Design the foot under each leg of a brewery tank stand. The leg is a steel angle, 25 x 25 x 3 mm, welded upright on the foot; take the middle of its 25 mm square outline as the datum. The foot spreads up to 1,050 N onto a concrete floor and is held down with M6 anchors, whose washers are 12 mm across and must stay clear of the weld. The floor is wet and gets hosed with cleaner. With four to a stand, we need 2,400 a year.

A flat plate does this job, so it is laser cut from 3 mm mild steel S235, the same thickness as the leg, which suits the weld between them.

It is 70 mm square with the leg in the middle. Four holes on a 54 mm square leave 14.5 mm between an anchor's washer and the leg's nearest corner, enough for the weld bead. They also leave 4.5 mm of plate outside each hole. Four holes let the installer choose whichever miss a crack or a pipe.

The holes are 7 mm: an M6 anchor still passes after 80 µm of powder coat on the wall, with some play for drilling by hand. They are wider than the plate is thick, which keeps the laser cut clean. The 5 mm corner radii spare boots and hold the coating better than sharp points.

CAD program (CadQuery, mm):

```python
"""Foot."""

import cadquery as cq

FOOT_W, FOOT_T, FOOT_CORNER, FOOT_HOLE, FOOT_PITCH = 70, 3, 5, 7, 54  # holes for M6 anchors

foot = (
    cq.Workplane("XY")
    .rect(FOOT_W, FOOT_W)
    .extrude(FOOT_T)
    .edges("|Z")
    .fillet(FOOT_CORNER)
    .faces(">Z")
    .workplane(origin=(0, 0, FOOT_T))
    .rarray(FOOT_PITCH, FOOT_PITCH, 2, 2)
    .hole(FOOT_HOLE)
)

result = foot
```
